Forty thousand a year of this sheet are needed, forty to a motor, bonded into a stack 14 mm high. It guides the magnetic field between 36 coils and a rotor that turns round the outside.

- Rotor: 42 magnets, whose inner faces lie on an 81.8 mm circle; the air gap is to be 0.4 mm.
- Sleeve inside: 61.96 mm across, with a groove at 0° for a round key. The groove has 2.6 mm radius, centred 32.5 mm from the axis.
- Coils: one round each tooth, 7 turns of 0.8 mm wire, over a resin lining of 0.15 mm. The wire is wound in from outside.
- Field: alternates at about 343 Hz at rated speed.
- Torque on the whole stack: 5.9 Nm at peak.

At 343 Hz, eddy currents call for thin sheet, and 40,000 pieces a year pay for a progressive die. The sheet is M270-35A, 0.35 mm thick, so 40 make up the 14 mm.

The outside is 81 mm for the 0.4 mm gap, and the bore 62 mm. Teeth are 2.8 mm wide with parallel sides, so the iron is evenly loaded along them while the slot widens outward for copper. Two coil sides bring 14 wires, or 7 mm² of copper, into a slot of about 23 mm². The mouth is 1.6 mm, or 1.3 mm once lined, so the 0.8 mm wire passes freely.

The shoes taper from about 1.2 mm at the tooth to 0.6 mm at their tips, still thicker than the sheet, so they punch cleanly. The inner ring is 2.3 mm wide and has iron to spare for the half of a tooth's field that turns each way.

A round key of 5 mm diameter stands 1 mm into the bore behind one tooth, and lines up all the sheets.

The model, in CadQuery:

```python
"""Stator lamination."""

import math
import cadquery as cq

SLOTS = 36
STATOR_D, STATOR_BORE, STATOR_YOKE, TOOTH_W, SHOE_T, SLOT_MOUTH, SLOT_R = 81, 62, 2.3, 2.8, 0.9, 1.6, 0.3
SHEET_T = 0.35
TAB_D = 5
TAB_DEPTH = 1


def polar(r, angle):
    return r * math.cos(math.radians(angle)), r * math.sin(math.radians(angle))


TAB_AT = ((STATOR_BORE + TAB_D) / 2 - TAB_DEPTH, 0)


def stator_slot():
    """Corners of the slot about +x as (x, y), from its mouth round to its mouth."""
    def on_flank(along):
        x, y = polar(along, 180 / SLOTS)
        dx, dy = polar(TOOTH_W / 2, 180 / SLOTS - 90)
        return x + dx, y + dy
    side = [
        (STATOR_D / 2 + SHOE_T, SLOT_MOUTH / 2),
        (STATOR_D / 2 - SHOE_T + SLOT_R, SLOT_MOUTH / 2),
        on_flank(STATOR_D / 2 - SHOE_T - SLOT_R),
        on_flank(STATOR_BORE / 2 + STATOR_YOKE),
    ]
    return side + [(x, -y) for x, y in side[::-1]]


def slotted_ring(outer_d, inner_d):
    """The stator's ring, with its slots cut."""
    slot = (
        cq.Workplane("XY")
        .polyline(stator_slot())
        .close()
        .extrude(SHEET_T)
        .edges("|Z")
        .filter(lambda e: e.Center().x < STATOR_D / 2 - SHOE_T)
        .fillet(SLOT_R)
        .val()
    )
    slots = (
        cq.Workplane("XY")
        .polarArray(0, 180 / SLOTS, 360, SLOTS)
        .eachpoint(lambda loc: slot.moved(loc))
    )
    ring = cq.Workplane("XY").circle(outer_d / 2).circle(inner_d / 2).extrude(SHEET_T)
    return ring.cut(slots)


tab = (
    cq.Workplane("XY")
    .center(*TAB_AT)
    .circle(TAB_D / 2)
    .extrude(SHEET_T)
    .intersect(cq.Workplane("XY").circle((STATOR_BORE + STATOR_YOKE) / 2).extrude(SHEET_T))
)
lamination = slotted_ring(STATOR_D, STATOR_BORE).union(tab)

result = lamination
```
